Between the motor and the rack of a toy car's steering, 40,000 a year, one gear must turn 4 mN m at the stalled motor into more than 6 N at the rack. It runs on a fixed 1.5 mm steel pin between two faces 10.7 apart; from the rear face, the acetal rack (module 0.5, 20°) lies from 0.4 to 4.5 along the pin, its pitch line 2.25 below the pin's axis, and an acetal motor pinion, 8 teeth of module 0.5 shifted out by 0.5, lies from 4 to 8 on a shaft 10.05 above it. The box's floor is 8.8 below the pin, and the rack travels 5.5 each way.

An 8-tooth pinion of module 0.5 has a pitch radius of 2 mm, and a 32-tooth wheel on the 8-tooth motor pinion gives 4 to 1. So 4 mN m x 4 / 2 mm is 8 N, or 6.8 N at 85 % efficiency.

The wheel's tip radius is 8.25, which leaves 0.55 to the floor. It reaches lower than the rack, so it stands in front of it: the pinion takes the first 5 mm and the wheel the next 2.3. A plain hub fills the length to 10.3, with 0.4 of end play.

Eight teeth would be undercut, so the pinion is shifted outward by half a module. That also leaves about 0.75 of wall over the bore. On the rack, 6.8 N gives about 11 MPa.

PA6 runs well on its two acetal neighbours. The gear is injection moulded with three pin gates, set in notches in the hub's end to keep them off the front face. A gate can leave a stub of up to 0.5, which in notches 0.3 deep would stand 0.2 proud and rub. So they are 0.6 deep, and the longest stub ends 0.1 under the hub's end.

CAD program (build123d, mm):

```python
"""Steering gear. Its pinion runs on the bar's rack."""

import math
from build123d import *

DRAFT, ROUND_DRAFT, HOLE_DRAFT = 0.55, 0.75, 1
PRESSURE, SHIFT, BACKLASH = 20, 0.25, 0.16  # profile shift and backlash, in modules
FINE = 0.5
STEERING_TEETH, STEERING_PINION, STEERING_SHIFT = 32, 8, 0.5  # the steering's wheel, both its pinions, and their profile shift
PIN_PLAY = 0.15
PIN = 2
THIN_PIN = 1.5
HUB = 2.2  # radius of the gears' hubs
GATES = 3
GATE_NOTCH_W, GATE_SINK = 1.3, 0.6  # notches sink the gates, and stubs of up to 0.5, under the steering gear's thrust face
STEERING_GEAR = (5, 7.3, 10.3)  # where its wheel and its hub begin, and its end
CUT = Mode.SUBTRACT


def sin(angle):
    return math.sin(math.radians(angle))


def cos(angle):
    return math.cos(math.radians(angle))


def turned(*profile):
    """A body of revolution about z, from (radius, z) points."""
    with BuildPart() as body:
        with BuildSketch(Plane.XZ):
            Polygon(*profile, align=None)
        revolve()
    return body.part


def block(x0, x1, y0, y1, z0, z1, taper=0):
    """A rib or pad that rises from z0 to z1 and narrows by its draft."""
    with BuildPart() as body:
        with BuildSketch(Plane.XY.offset(z0) if z1 > z0 else Plane((0, 0, z0), (1, 0, 0), (0, 0, -1))):
            with Locations(((x0 + x1) / 2, math.copysign(1, z1 - z0) * (y0 + y1) / 2)):
                Rectangle(abs(x1 - x0), abs(y1 - y0))
        extrude(amount=abs(z1 - z0), taper=taper)
    return body.part


def boss(radius, z0, z1):
    """A drafted round boss, or the pin of a cored hole: the radius holds at z1, and grows toward z0."""
    return turned((0, z0), (radius + abs(z1 - z0) * sin(ROUND_DRAFT), z0), (radius, z1), (0, z1))


def gear_section(module, teeth, shift):
    """Involute teeth with fully rounded roots; one of them points along x. The tips of a pinion that is shifted far are cut back."""
    pitch = module * teeth / 2
    base, tip, root = pitch * cos(PRESSURE), pitch + module * (1 + min(shift, SHIFT)), pitch - module * (1.25 - shift)
    involute = lambda angle: math.degrees(math.tan(angle) - angle)
    thick = module * (math.pi / 2 + 2 * shift * math.tan(math.radians(PRESSURE)) - BACKLASH)
    half = lambda r: math.degrees(thick / 2 / pitch) + involute(math.radians(PRESSURE)) - involute(math.acos(min(base / r, 1)))
    at = lambda r, angle: (r * cos(angle), r * sin(angle))
    step = 360 / teeth
    gap = step / 2 - half(base)
    foot = min(root * cos(gap) / (1 - sin(gap)), base)  # where the root's round meets the flank
    flank = (foot, (2 * base + tip) / 3, tip) if foot > base - 0.05 else (foot, base, (2 * base + tip) / 3, tip)
    with BuildSketch() as section:
        with BuildLine():
            for k in range(teeth):
                rise, fall = ([at(r, k * step + side * half(r)) for r in flank] for side in (-1, 1))
                for points in (rise, fall):
                    if len(points) > 3:
                        Line(*points[:2])
                    ThreePointArc(*points[-3:])
                Line(rise[-1], fall[-1])
                ThreePointArc(fall[0], at(root, (k + 0.5) * step), at(foot, (k + 1) * step - half(foot)))
        make_face()
    return section.sketch


def teeth(module, count, z0, z1, shift=SHIFT):
    """Adds a toothed wheel to the piece being built: pinions are shifted out, wheels in."""
    section = gear_section(module, count, shift if count < 17 else -shift)
    extrude(section.moved(Pos(0, 0, z0)), amount=z1 - z0, dir=(0, 0, 1))


def pin_bore(z0, z1, pin=PIN):
    """The running bore for a steel pin, narrowest in its middle."""
    r, flare = (pin + PIN_PLAY) / 2, (z1 - z0) / 2 * sin(DRAFT)
    add(turned((0, z0), (r + flare, z0), (r, (z0 + z1) / 2), (r + flare, z1), (0, z1)), mode=CUT)


wheel, hub, end = STEERING_GEAR
with BuildPart() as gear:
    teeth(FINE, STEERING_PINION, 0, wheel, STEERING_SHIFT)
    teeth(FINE, STEERING_TEETH, wheel, hub, STEERING_SHIFT)
    add(boss(HUB, hub, end))
    pin_bore(0, end, THIN_PIN)
    with PolarLocations(0, GATES):
        add(block(0, 2 * HUB, -GATE_NOTCH_W / 2, GATE_NOTCH_W / 2, end - GATE_SINK, end + 1, -HOLE_DRAFT), mode=CUT)

result = gear.part
```
